The last piece of a robot arm joins its final reducer to whatever tool the customer mounts. The reducer's output face is 124 mm across, with a centring bore 50 mm wide and 5 deep and twelve M10 threads, 23 deep, on a 78 mm circle. The tool face must lie 26 mm in front of it and follow ISO 9409-1-160-6-M10: 200 mm across, a 100 mm centring bore 8 deep, six M10 threads on a 160 mm circle and a 10 mm pin hole on the same circle. A zero gauge feels for a notch in the rim, in line with that pin hole and 13 mm from the reducer's face. Tools weigh up to 150 kg, with their centre of gravity 150 mm ahead and 150 mm aside, and the drive turns them with up to 1,300 N m. We need 1,000 a year, for halls with dust and splashes.

Both faces are given, so the work lies in fitting two screw circles into 26 mm. I turn the flange from 42CrMo4, since customers will use its M10 threads again and again, and drill it on the mill.

The reducer's screws fall inside the 100 mm bore. Their heads are sunk 10.5 mm below its floor, so a tool's spigot can use the full 8 mm. That leaves 7.5 mm under each head, and M10 x 25 screws enter the reducer by 17.5 mm. Neighbouring 18 mm counterbores keep about 2 mm between them.

Twelve screws at 45 kN with friction of 0.12 hold 12 x 45,000 x 0.12 x 0.039 = 2.5 kN m, nearly twice the drive's peak, so no pins are needed on this side.

A 4 mm spigot centres the flange in the reducer. The tool threads go right through, which gives the longest grip, and the middle has a 30 mm bore.

CAD program (CadQuery, mm):

```python
"""Tool flange."""

import cadquery as cq

HAND_L = 210
HAND_GEAR_HEIGHT, HAND_GEAR_PILOT_D = 36, 50
HAND_OUT_PCD = 78
HAND_OUT_N = 12
A6_SEAT_X = 148
FLANGE_D, FLANGE_PCD, FLANGE_BORE, FLANGE_RECESS = 200, 160, 100, 8  # ISO 9409-1-160-6-M10

HOLDER_REACH = 76
A6_HOLDER_X = 121
FLANGE_T = HAND_L - A6_SEAT_X - HAND_GEAR_HEIGHT
FLOOR_Z = FLANGE_T - FLANGE_RECESS
NOTCH_Z = A6_HOLDER_X + HOLDER_REACH - HAND_L + FLANGE_T

SPIGOT_R = (HAND_GEAR_PILOT_D - 0.04) / 2
FLANGE_R = FLANGE_D / 2
RECESS_R = FLANGE_BORE / 2
BORE_R = 30 / 2
C = 0.5  # a lead-in chamfer on each square outside corner

# turned body, as (radius, z)
body = (
    cq.Workplane("XZ")
    .polyline([
        (BORE_R + C, -4), (SPIGOT_R - C, -4), (SPIGOT_R, -4 + C),
        (SPIGOT_R, 0),
        (FLANGE_R - C, 0), (FLANGE_R, C),
        (FLANGE_R, FLANGE_T - C), (FLANGE_R - C, FLANGE_T),
        (RECESS_R + C, FLANGE_T), (RECESS_R, FLANGE_T - C),
        (RECESS_R, FLOOR_Z),
        (BORE_R + C, FLOOR_Z), (BORE_R, FLOOR_Z - C),
        (BORE_R, -4 + C),
    ])
    .close()
    .revolve(360, (0, 0, 0), (0, 1, 0))
)

# output screws; the heads lie under the recess's floor
body = (
    body.copyWorkplane(cq.Workplane("XY", origin=(0, 0, FLOOR_Z)))
    .polarArray(HAND_OUT_PCD / 2, 180 / HAND_OUT_N, 360, HAND_OUT_N)
    .cboreHole(11, 18, 10.5)
)

# tool screws
body = (
    body.copyWorkplane(cq.Workplane("XY", origin=(0, 0, FLANGE_T)))
    .polarArray(FLANGE_PCD / 2, 30, 360, 6)
    .hole(10)
)

# tool pin: drilled 9.8, reamed 10
tool_pin = (
    cq.Workplane("XZ", origin=(FLANGE_PCD / 2, 0, FLANGE_T))
    .polyline([(0, 1), (5, 1), (5, -12), (4.9, -12), (0, -12 - 0.3 * 9.8)])
    .close()
    .revolve(360, (0, 0, 0), (0, 1, 0))
)

# zero notch: a drilled cone; the gauge's dial turns back as its feeler passes the lowest point
zero_notch = (
    cq.Workplane("XY", origin=(FLANGE_R, 0, NOTCH_Z))
    .polyline([(1, 0), (1, 4), (-1, 4), (-1 - 0.3 * 8, 0)])
    .close()
    .revolve(360, (0, 0, 0), (1, 0, 0))
)

result = body.cut(tool_pin).cut(zero_notch)
```
